Under a toy car's clear canopy lies a bright cockpit that throws the light of four 5 mm lamps about. With x from the rear axle and z from the floor, it rests on a deck that passes (2.5, 72.3) and falls 9 degrees forward. Behind, it rounds over a crest of radius 41.3 about (-4, 31.5), and from x = -19.7 it is level at 69.7. The canopy stands on it, on a parallel plane 1.2 mm higher, and passes on a child's 100 N. The deck has an opening of 45 x 56 mm at x = 27.5.

The lamps come up at (16 ± 6.5, ±11.8) from a board whose top is at z = 62.2, screwed at (16, ±15.5). Two ornaments, 16.4 mm across with 3 mm pegs, stand at (-11.8, ±28.6), z = 77.2. A hoop with 2 mm pegs stands at (-0.6, ±20.4), z = 84. Ornaments and hoop are glued. A narrow aerial board, 1 mm thick, needs a rest at x = -25.9, z = 88. Canopy screws pass at (-20.3, ±18.3) and (54, 0), and wires at (-19, 0). 100,000 a year.

The reflector is moulded in ABS and vacuum metallised, which gives a mirror at little cost on any shape.

- **Rim:** 1.2 mm thick. It fills the gap between deck and canopy, so the canopy's screws clamp it, it needs none of its own, and over the sloping deck the 100 N only squeezes it.
- **Bowl:** an oval 4.2 mm deep, sunk into the deck's opening. Its sloping side sends light upward. A raised seat, a ridge, ribbed blocks and domes break up the reflections.
- **Lamps:** four 5.5 mm holes in the floor. Two bosses under it take the board's screws.
- **Tail:** a plinth fills the space between the deck, from its crest back, and the sloping canopy. It carries level pads for the ornaments and two posts for the hoop, with holes for their pegs. A rib at the back supports the aerial board.

Seat, plinth, pads and posts are cored from below to side walls of 1.1 to 1.4 mm, which limits the sink marks that would dull the mirror. The domes that take no screw are cored too, to walls of 1.2 mm: solid, they would be 4.8 to 5.2 mm across on a 1.2 mm floor, and would sink. The two over the board's screws have only the screws' holes for cores, and stay about 2 mm thick. The ridge is held to the blocks' 1.6 mm, with 2 degrees of draft, since a foot of 3 mm would sink as well. So would the aerial board's rib with 5 degrees of draft, at 3.3 mm: it has 1 degree, and a foot of 1.9 mm. The posts' tops stay 2.4 mm thick to hold the hoop's pegs. All the pegs have 0.05 mm of play and rely on glue, so the pads, the posts' tops and their holes are masked from the metal. All of it draws straight up, without slides.

The part in build123d (millimetres):

```python
"""Cockpit reflector."""

from functools import cache
from math import cos, radians, sin, sqrt, tan
from build123d import *

WALL, THIN = 1.4, 1.2
DRAFT = 1
PIN_DRAFT = 0.8
ROUND = WALL / 2
THIN_ROUND = THIN / 2
PILOT_D = 1.85
CLEAR_D = 2.5
BOSS_D = 4.6
SHORT_SCREW = 6.5
BOARD_T = 1.6
ARCH_X = -4
ARCH_Z = 31.5
DECK_R, DECK_SLOPE, TAIL_Z, TAIL_SILL = 41.3, 9, 69.7, 64.6
DECK_X, DECK_Z = ARCH_X + DECK_R * sin(radians(DECK_SLOPE)), ARCH_Z + DECK_R * cos(radians(DECK_SLOPE))
DECK = Location((DECK_X, 0, DECK_Z), (0, DECK_SLOPE, 0))
SEAT = DECK * Pos(0, 0, THIN)
RIM_PLAN = [(-8, 29), (9, 32.2), (23, 32.9), (36, 30.7), (47, 25.6), (54.2, 18), (58.7, 9), (60.3, 0)]
BOWL_X, BOWL_A, BOWL_B, BOWL_DEPTH = 25.5, 22, 27, 4.2  # in SEAT
HUMP_X, HUMP_L, HUMP_W, HUMP_Z, HUMP_SLOPE = 17, 23, 14, 79.5, 22  # the raised seat, toward the back of the bowl
PLINTH_X, PLINTH_Y = -29.1, 14
STACK = (-11.8, 28.6)
STACK_R = 8.2
STACK_Z = 77.2
COVER_R = 10.6
HOOP_X = -0.6
HOOP_FOOT = 84
HOOP_Y = 20.4
CANOPY_WALL = 1.4
FIN_X = -28.8
FIN_LEAN = 6
TAIL_SCREW, NOSE_SCREW_X = (-20.3, 18.3), 54  # the canopy's three screws
AERIAL_Z = 88
AERIAL_HOLE_X = -19
LIGHT_X = 16
LIGHT_Z = 60.6
LIGHT_LEDS, LIGHT_SCREW_Y = (6.5, 11.8), 15.5
SIDES = (-1, 1)
CUT, KEEP = Mode.SUBTRACT, Mode.INTERSECT


def polar(radius, angle):
    return radius * cos(radians(angle)), radius * sin(radians(angle))


def both_sides(half):
    """A closed outline from its left half."""
    return [*((x, -y) for x, y in half if y), *reversed(half)]


def pin(d, z0, z1, at=(0, 0), draft=DRAFT):
    """A round boss or core pin, d across at z0, that narrows toward z1; a negative draft widens it."""
    plane, length = Plane((*at, z0), (1, 0, 0), (0, 0, z1 - z0)), abs(z1 - z0)
    return Solid.make_cone(d / 2, d / 2 - length * tan(radians(draft)), length, plane) if draft else Solid.make_cylinder(d / 2, length, plane)


def pilot(z0, z1, at):
    """The hole that a tapping screw enters at z0."""
    return pin(PILOT_D, z0, z1, at, PIN_DRAFT)


def drafted(outline, z0, z1, inset=0.0, draft=DRAFT):
    """A flat outline, drawn in by inset, as a solid from z0 that narrows toward z1; a negative draft widens it."""
    wire = outline.faces()[0].outer_wire()
    ends = [(wire.offset_2d(-k, Kind.INTERSECTION) if k else wire).moved(Pos(0, 0, z)) for z, k in ((z0, inset), (z1, inset + abs(z1 - z0) * tan(radians(draft))))]
    return Solid.make_loft(ends, ruled=True) if draft else Solid.extrude(Face(ends[0]), (0, 0, z1 - z0))


def rib(x0, x1, y0, y1, z0, z1, draft=DRAFT):
    """A rib or pad with its root at z0."""
    (x0, x1), (y0, y1), lean = sorted((x0, x1)), sorted((y0, y1)), abs(z1 - z0) * tan(radians(draft))
    ends = [Wire.make_polygon([(x0 + k, y0 + k, z), (x1 - k, y0 + k, z), (x1 - k, y1 - k, z), (x0 + k, y1 - k, z)]) for z, k in ((z0, 0), (z1, lean))]
    return Solid.make_loft(ends, ruled=True)


def rounded(room, end, radius=ROUND):
    """A room with the edges of its top (end 1) or its bottom (end -1) rounded."""
    return room.solid().fillet(radius, room.faces().filter_by(GeomType.PLANE).sort_by(Axis((0, 0, 0), (0, 0, end)))[-1].edges())


def off_level(edges, z):
    """The edges that leave the level z, on which a room is open."""
    return [edge for edge in edges if abs(edge.center().Z - z) > 0.1]


def under(place):
    """All that lies under the XY plane of a place."""
    return Solid.make_box(400, 400, 200, Plane((-200, -200, -200))).moved(place)


def seat_z(x, place=SEAT):
    return place.position.Z - (x - place.position.X) * tan(radians(DECK_SLOPE))


def capsule(radius, height, at):
    """An upright boss with a domed top; at is the middle of its foot."""
    r = radius - max(height - radius, 0) * tan(radians(2))
    with BuildPart() as boss:
        with BuildSketch(Plane.XZ):
            with BuildLine():
                dome = CenterArc((0, height - r), r, 3, 82)
                Polyline(dome @ 1, (0, (dome @ 1).Y), (0, 0), (radius + 0.01, 0), dome @ 0)
            make_face()
        revolve(axis=Axis.Z)
    return boss.part.moved(Pos(*at) * Rot(0, 0, 180))


@cache
def below_deck(drop=0.0):
    """All that lies under the body's top: level tail, the crest over the arch, and the sloping deck."""
    r, tail = DECK_R - drop, TAIL_Z - drop
    start, crest = (ARCH_X - sqrt(r**2 - (tail - ARCH_Z) ** 2), tail), (ARCH_X + polar(r, 90 - DECK_SLOPE)[0], ARCH_Z + polar(r, 90 - DECK_SLOPE)[1])
    with BuildPart() as part:
        with BuildSketch(Plane.XZ):
            with BuildLine():
                ThreePointArc(start, (ARCH_X, ARCH_Z + r), crest)
                Polyline(crest, (110, crest[1] - (110 - crest[0]) * tan(radians(DECK_SLOPE))), (110, 0), (-60, 0), (-60, tail), start)
            make_face()
        extrude(amount=70, both=True)
    return part.part


def oval(x, along, wide, z=0.0):
    """A level ellipse on the car's centre line, by its half axes."""
    return Face(Wire([Edge.make_ellipse(wide, along, Plane((x, 0, z), (0, 1, 0), (0, 0, 1)))]))


def bowl(grow, z0, z1, slope=1.1):
    """The cockpit's oval between two heights in SEAT; its side slopes in toward the floor."""
    rims = [oval(BOWL_X, BOWL_A + grow + slope * z, BOWL_B + grow + slope * z, z).outer_wire() for z in (z0, z1)]
    return Solid.make_loft(rims, ruled=True).moved(SEAT)


@cache
def plinth_plan():
    with BuildSketch() as plan:
        Polygon(*both_sides([(PLINTH_X, PLINTH_Y), (STACK[0] - 8, STACK[1] - 2), (STACK[0] + 6, STACK[1] - 2)]), align=None)
        with Locations(*[(STACK[0], side * STACK[1]) for side in SIDES]):
            Circle(COVER_R + 0.2)
    return plan.sketch


def fin_rear(z):
    """x of the back of the canopy's fin, in which the aerial board stands, at a height."""
    return FIN_X + (z - seat_z(FIN_X)) * tan(radians(FIN_LEAN))


def cockpit_hump(wall=0.0):
    with BuildSketch() as plan:
        with Locations((HUMP_X, 0)):
            SlotOverall(HUMP_L + 2, HUMP_W + 2)
    with BuildPart() as hump:
        add(drafted(plan.sketch, 58, 90, wall, 6) & under(Pos(HUMP_X, 0, HUMP_Z - 1.1 * wall) * Rot(0, HUMP_SLOPE, 0)))
        fillet(hump.faces().filter_by(GeomType.PLANE).sort_by(Axis.Z)[-1].edges(), 3 - wall)
    return hump.part


def plinth_room():
    room = (drafted(plinth_plan(), TAIL_SILL, STACK_Z + 3, THIN) & under(DECK) & rib(-40, ARCH_X - 3.5, -50, 50, 60, 90, 0)).solid()
    return room.fillet(THIN_ROUND, off_level(room.edges(), TAIL_SILL))


def cockpit_hollows():
    """What is cored out from below: the pads of the two ornaments, and the posts of the hoop."""
    pads = [rounded(pin(2 * STACK_R - 2.8, STACK_Z - 1.6, TAIL_Z, (STACK[0], side * STACK[1]), -DRAFT), 1, THIN_ROUND) for side in SIDES]
    posts = [rib(HOOP_X - 1.8, HOOP_X + 1.8, side * (HOOP_Y - 2.3), side * (HOOP_Y + 1.3), TAIL_Z, HOOP_FOOT - 2.4, 2) for side in SIDES]
    return pads + [post.fillet(THIN_ROUND, off_level(post.edges(), TAIL_Z)) for post in posts]


with BuildSketch() as rim:
    with BuildLine():
        Spline(*both_sides(RIM_PLAN))
        Line((RIM_PLAN[0][0], -RIM_PLAN[0][1]), RIM_PLAN[0])
    make_face()
floor, in_bowl = lambda x: seat_z(x) - BOWL_DEPTH, bowl(0.9, -BOWL_DEPTH - 0.55, 16)
with BuildPart() as cockpit:
    add(drafted(plinth_plan(), TAIL_SILL, STACK_Z + 3))
    add(drafted(rim.sketch, 55, STACK_Z + 3, draft=0))
    add(under(SEAT), mode=KEEP)
    add(below_deck(), mode=CUT)
    add(plinth_room(), mode=CUT)
    add(bowl(1.7, -BOWL_DEPTH - THIN, -0.5))
    add(bowl(0, -BOWL_DEPTH, 0.5), mode=CUT)
    add(cockpit_hump() & in_bowl)
    add(cockpit_hump(THIN), mode=CUT)
    add(rib(30, 46, -0.8, 0.8, floor(46) - 0.6, floor(46) + 4.4, 2) - under(SEAT * Pos(0, 0, -BOWL_DEPTH - 0.5)))  # centre ridge
    for side in SIDES:
        add([rib(x, x + 1.6, side * 7.5, side * 12, floor(x) - 0.8, floor(x) + 2.6, 5) for x in (30, 33, 36, 39)])  # ribbed blocks
        for x, y, r, lift in ((LIGHT_X, LIGHT_SCREW_Y, 2.9, 0), (33, 16, 2.4, 0), (38.5, 18, 2.6, 2), (45, 13, 2.4, 2.6), (13, 24.5, 2.6, 3.6)):
            add(capsule(r, r + lift + 1.2, (x, side * y, floor(x) - 1.5)) - (under(SEAT * Pos(0, 0, -0.6)) - in_bowl))
            if x != LIGHT_X:  # a dome that takes no screw is cored from below
                add(capsule(r - THIN, r + lift + 2.2 - THIN, (x, side * y, floor(x) - 2.5)), mode=CUT)
        add(pin(BOSS_D, LIGHT_Z + BOARD_T, floor(LIGHT_X) - 0.6, (LIGHT_X, side * LIGHT_SCREW_Y), -DRAFT))
        add(pilot(LIGHT_Z + BOARD_T, LIGHT_Z + SHORT_SCREW + 0.6, (LIGHT_X, side * LIGHT_SCREW_Y)), mode=CUT)
        add([pin(5.5, LIGHT_Z, STACK_Z, (LIGHT_X + way * LIGHT_LEDS[0], side * LIGHT_LEDS[1]), 0) for way in SIDES], mode=CUT)
        stack, screw = (STACK[0], side * STACK[1]), (TAIL_SCREW[0], side * TAIL_SCREW[1])
        add(pin(2 * STACK_R, STACK_Z, TAIL_Z, stack, -DRAFT) - under(SEAT * Pos(0, 0, -0.6)))  # level pad for an ornament
        add(pin(3.05, TAIL_Z, STACK_Z, stack, 0), mode=CUT)
        add((pin(5, STACK_Z + 1, TAIL_Z - 1, screw) & under(SEAT * Pos(0, 0, -0.6))) - below_deck())
        add(pin(CLEAR_D, TAIL_Z - 1, STACK_Z + 2, screw, 0), mode=CUT)
        add(rib(HOOP_X - 2.9, HOOP_X + 2.9, side * (HOOP_Y - 3.4), side * (HOOP_Y + 2.4), seat_z(HOOP_X) - 0.6, HOOP_FOOT, 2))  # post of the roll hoop
        add(pin(2.05, HOOP_FOOT - 3, HOOP_FOOT, (HOOP_X, side * HOOP_Y), 0), mode=CUT)
    add(cockpit_hollows(), mode=CUT)
    foot = fin_rear(AERIAL_Z) + CANOPY_WALL + 0.2
    add(rib(foot, foot + 1.6, -3, 3, AERIAL_Z - 0.15, seat_z(foot) - 0.8, -1))  # the aerial board stands on it
    add([pin(CLEAR_D, 60, TAIL_Z, (NOSE_SCREW_X, 0), 0), pin(4, TAIL_Z, STACK_Z + 2, (AERIAL_HOLE_X, 0), 0)], mode=CUT)

result = cockpit.part
```
